In a torque clutch, a spring has to press two balls upwards into dimples. This part passes the force on, and its movement tells a switch that the clutch has slipped.

Zero is the shoulder on the spindle where it narrows to 6.45 mm. The balls are 3.5 mm, centred 5.5 mm from the axis, with their undersides at 13.73 mm when engaged. To slip, they must drop 0.93 mm; travel should end at 2 mm. A cage that turns with the spindle drives the balls, and its underside is at 14.1 mm.

The spring is 10 mm inside and 13 mm outside, its upper end is at 11 mm, and it pushes with 28 N. An inductive switch, 5 mm across, looks at the axis from 8.6 mm away, at height 10.6 mm; a steel edge should cross its middle as the clutch slips. The housing's bore is 17 mm. All parts run in grease. Make 30 a year.

The balls are driven by their cage, so this part carries no torque. It can be a plain turned sleeve that slides freely, with a 6.5 mm bore on the 6.45 mm spindle.

A flange, 16 mm across and 2.7 mm thick, lies between spring and balls. Its flat top meets the balls at 13.73 mm. Its lower edge is at 11 mm, 0.4 mm above the switch's middle, and falls below it when the balls drop 0.93 mm. The rim passes 0.6 mm from the switch.

Below the flange a 9 mm skirt, flared to 10 mm at its top, centres the spring and lengthens the bore to 11.7 mm, so that the sleeve doesn't tilt. The skirt ends 2 mm above the spindle's shoulder, which stops the travel.

The balls touch at points and jolt the face at every slip. So the sleeve is tool steel O1, hardened to 58 HRC, with bore and ball face ground afterwards.

The part in CadQuery (millimetres):

```python
"""Cam sleeve. The brief's zero, the spindle's shoulder, is at z = 45 here."""

from math import sqrt
import cadquery as cq

SPINDLE = [(11, 4), (12, 4.5), (12, 20), (10, 20), (10, 24.5), (9.4, 24.8), (8, 24.8), (8, 44.2), (6.45, 45), (6.45, 61.1), (3.94, 61.1), (3.94, 64.3), (3.34, 64.6)]
BALL_D = 3.5
DIMPLE_D = 3.3
HUB_Z = 61.3
BALL_Z = HUB_Z + DIMPLE_D / 2 - BALL_D / sqrt(2)
CLUTCH_D, CAM_Z, CAM_TOP, CAM_BORE, CAM_LIFT = 16, 56, BALL_Z - BALL_D / 2, 6.5, 2
CAM_FOOT = SPINDLE[8][1] + CAM_LIFT
CAM_SLEEVE = [(8.2, CAM_FOOT), (9, CAM_FOOT + 0.4), (9, CAM_Z - 0.5), (10, CAM_Z), (CLUTCH_D, CAM_Z), (CLUTCH_D, CAM_TOP)]


def turned(outline):
    """A solid about z from (diameter, z) corners."""
    points = [(0, outline[0][1]), *[(d / 2, z) for d, z in outline], (0, outline[-1][1])]
    return cq.Workplane("XZ").polyline(points).close().revolve(360, (0, 0), (0, 1))


sleeve = turned(CAM_SLEEVE).faces(">Z").workplane(origin=(0, 0, CAM_TOP)).hole(CAM_BORE)

result = sleeve
```
